This part joins a gas line's gasket joint to a 1/4-18 NPT port. We need 20,000 a year, one per fitting. Measure everything back from the sealing crest.

- Gasket, nickel or copper, 5.6 mm bore: crest circle 7.85 mm, 0.4 mm proud, pressed with 13 kN. The crest sinks in up to 0.18 mm.
- Gasket retainer: grips 11.4 mm diameter, to 3.1 mm.
- Nut: 12.2 mm pilot to 4.8 mm, then 9/16-18 UNF-2A. It reaches 12.7 mm, advances 0.35 mm in tightening and must not bottom.
- Wrench: 5/8 inch, pulling 50 Nm.
- Port: coaxial, far end; takes 5.8 mm by hand, 10.0 mm by wrench.
- Line bore: 4.57 mm, to be matched without pockets.

Overall length is limited to 42 mm. It carries dry nitrogen, argon, helium or hydrogen at up to 551 bar, or vacuum, and is baked at 200 °C. Sealing surface and bore: Ra 0.25 µm.

The wrench settles the material. At hand-tight depth the taper thread's root is 11.37 mm across, and 50 Nm there gives 308 MPa equivalent. Annealed 316 would yield, so I use strain-hardened 316 at 515 MPa.

It is turned from 5/8 inch hexagon bar, whose drawn flats take the wrench without milling. The hexagon starts at 15.7 mm, 3.0 mm beyond the nut, so the nut still clears it by 2.6 mm when tight. Necks of 12.1 and 11.6 mm, just under the thread roots, let the threading tools run out. Fillets of 0.5 mm blend them into the hexagon.

The sealing bead is a 1.2 mm arc. A cone at 30 degrees from the end face leaves it tangentially and opens the gap under the gasket toward the bore. The flat beside the bead stays 0.22 mm off the gasket at the deepest dent. One straight 4.57 mm bore continues the line. Bead and bore are honed, then the whole body is electropolished.

The part in CadQuery (millimetres):

```python
"""Body."""

from math import atan, ceil, cos, degrees, radians, sin, sqrt, tan
import cadquery as cq

IN = 25.4
LENGTH = 37.8
BORE_D = 4.57  # 0.180 inch, one size right through
PITCH = IN / 18
FLANK_ANGLE = 30
HEX_AF = 5 / 8 * IN  # the flats keep the grainy skin of the drawn bar
HEX_FRONT = 15.7
HEX_LENGTH = 7.9
HEX_FACE_D = 15.7
HEX_CHAMFER_ANGLE = 15
NECK_FILLET = 0.5
BEAD_D = 7.85
BEAD_HEIGHT = 0.4
BEAD_R = 1.2
CONE_ANGLE = 30  # entry cone, from the end face
NOSE_D = 11.4
NOSE_END = 3.1
NOSE_FILLET = 0.4
PILOT_D = 12.2
PILOT_END = 4.8
UNF_D = 14.24  # limits 14.03 to 14.25
UNF_PITCH_D = 13.28
UNF_ROOT_FLAT = 0.25
UNF_CHAMFER = 0.7
UNF_START = 3.6  # the groove begins clear of the pilot
UNF_END = 12.7
UNF_NECK_D = 12.1
NPT_PITCH_D = 12.126  # at the tip
NPT_HEIGHT = 0.8 * PITCH
NPT_ROOT_FLAT = 0.06
NPT_TAPER = 1 / 16
NPT_LENGTH = 10.2
NPT_RUN_OUT = 11.5  # from the tip to where the groove has run into the neck
NPT_NECK_D = 11.6
TIP_FACE_D = 10.8  # just under the thread's root
TIP_CHAMFER = 0.8
MOUTH_D = 5.4  # countersink at the pipe end
HEX_BACK = HEX_FRONT + HEX_LENGTH
HEX_CORNER_D = HEX_AF / cos(radians(30))
HEX_CHAMFER = (HEX_CORNER_D - HEX_FACE_D) / 2 * tan(radians(HEX_CHAMFER_ANGLE))
BEAD_FOOT_D = BEAD_D + 2 * sqrt(BEAD_R**2 - (BEAD_R - BEAD_HEIGHT) ** 2)
CONE_D = BEAD_D - 2 * BEAD_R * sin(radians(CONE_ANGLE))  # the cone is tangent to the bead
CONE_START = BEAD_R * (1 - cos(radians(CONE_ANGLE)))
FLANK_SLOPE = tan(radians(FLANK_ANGLE))
UNF_ROOT_D = UNF_PITCH_D - (PITCH / 2 - UNF_ROOT_FLAT) / FLANK_SLOPE


def npt_major_d(from_tip):
    return NPT_PITCH_D + from_tip * NPT_TAPER + NPT_HEIGHT


def npt_root_d(from_tip):
    return NPT_PITCH_D + from_tip * NPT_TAPER - (PITCH / 2 - NPT_ROOT_FLAT) / FLANK_SLOPE


SEAL_STEPS = [
    (NOSE_END, NOSE_D / 2),
    (NOSE_END + (PILOT_D - NOSE_D) / 2, PILOT_D / 2),
    (PILOT_END, PILOT_D / 2),
    (PILOT_END + UNF_CHAMFER, UNF_D / 2),
    (UNF_END - (UNF_D - UNF_NECK_D) / 2, UNF_D / 2),
    (UNF_END, UNF_NECK_D / 2),
]
PIPE_STEPS = [
    (LENGTH, TIP_FACE_D / 2),
    (LENGTH - TIP_CHAMFER, npt_major_d(TIP_CHAMFER) / 2),
    (LENGTH - NPT_LENGTH, npt_major_d(NPT_LENGTH) / 2),
    (LENGTH - NPT_LENGTH - (npt_major_d(NPT_LENGTH) - NPT_NECK_D) / 2, NPT_NECK_D / 2),
]


def turned(points):
    """A profile of (x, radius) points revolved about the X axis."""
    return cq.Workplane("XY").polyline(points).close().revolve(360, (0, 0, 0), (1, 0, 0))


def thread_turn(x, root_d, root_flat, taper=0):
    """One right-hand turn of a thread's groove, from x on top toward the pipe end."""
    width = 0.99 * PITCH  # ends just above the crests
    height = (width - root_flat) / 2 / FLANK_SLOPE
    cone = atan(taper / 2)
    lead = PITCH / cos(cone)  # along the slope of the cone
    path = cq.Wire.makeHelix(
        lead, lead, root_d / 2,
        cq.Vector(x, 0, 0), cq.Vector(1, 0, 0),
        -degrees(cone) if taper else 360.0,  # 360 makes a cylindrical helix
    )

    def section(cx, r):
        return [
            (cx - root_flat / 2, r),
            (cx + root_flat / 2, r),
            (cx + width / 2, r + height),
            (cx - width / 2, r + height),
        ]

    return (
        cq.Workplane("XZ")
        .polyline(section(x, root_d / 2)).close()
        .polyline(section(x + PITCH, (root_d - PITCH * taper) / 2)).close()
        .sweep(path, multisection=True, isFrenet=True)
    )


# Hexagon, its corners turned off to a cone on both sides
body = (
    cq.Workplane("YZ", origin=(HEX_FRONT, 0, 0))
    .polygon(6, HEX_CORNER_D)
    .extrude(HEX_LENGTH)
    .intersect(turned([
        (HEX_FRONT, 0), (HEX_FRONT, HEX_FACE_D / 2),
        (HEX_FRONT + HEX_CHAMFER, HEX_CORNER_D / 2), (HEX_BACK - HEX_CHAMFER, HEX_CORNER_D / 2),
        (HEX_BACK, HEX_FACE_D / 2), (HEX_BACK, 0),
    ]))
)

# Seal end: nose, pilot, thread blank and neck
body = body.union(turned([
    (BEAD_HEIGHT, 0), (BEAD_HEIGHT, NOSE_D / 2), *SEAL_STEPS,
    (HEX_FRONT, UNF_NECK_D / 2), (HEX_FRONT, 0),
]))
body = body.faces("<X").edges().fillet(NOSE_FILLET)

# Pipe end: tapered thread blank and neck
body = body.union(turned([
    (LENGTH, 0), *PIPE_STEPS, (HEX_BACK, NPT_NECK_D / 2), (HEX_BACK, 0),
]))

# Both necks blend into the hexagon
reach = UNF_NECK_D / 2 + NECK_FILLET
body = body.edges(
    cq.selectors.BoxSelector(
        (HEX_FRONT - NECK_FILLET, -reach, -reach),
        (HEX_BACK + NECK_FILLET, reach, reach),
        boundingbox=True,
    )
).fillet(NECK_FILLET)

# Sealing bead
bead = (
    cq.Workplane("XY")
    .moveTo(BEAD_HEIGHT, BEAD_FOOT_D / 2)
    .threePointArc((0, BEAD_D / 2), (CONE_START, CONE_D / 2))
    .lineTo(CONE_START, 0)
    .lineTo(BEAD_HEIGHT, 0)
    .close()
    .revolve(360, (0, 0, 0), (1, 0, 0))
)
body = body.union(bead)

# Through bore, with the entry cone and the countersink at the pipe end
body = (
    body.copyWorkplane(cq.Workplane("ZY", origin=(CONE_START, 0, 0)))
    .pushPoints([(0, 0)])
    .cskHole(BORE_D, CONE_D, 180 - 2 * CONE_ANGLE)
)
body = (
    body.copyWorkplane(cq.Workplane("YZ", origin=(LENGTH, 0, 0)))
    .pushPoints([(0, 0)])
    .cskHole(BORE_D, MOUTH_D, 90)
)

# Nut thread
for k in range(ceil((UNF_END - UNF_START) / PITCH)):
    body = body.cut(thread_turn(UNF_START + k * PITCH, UNF_ROOT_D, UNF_ROOT_FLAT))

# Pipe thread
for k in range(ceil(NPT_RUN_OUT / PITCH)):
    from_tip = NPT_RUN_OUT - k * PITCH
    body = body.cut(thread_turn(LENGTH - from_tip, npt_root_d(from_tip), NPT_ROOT_FLAT, NPT_TAPER))

result = body
```
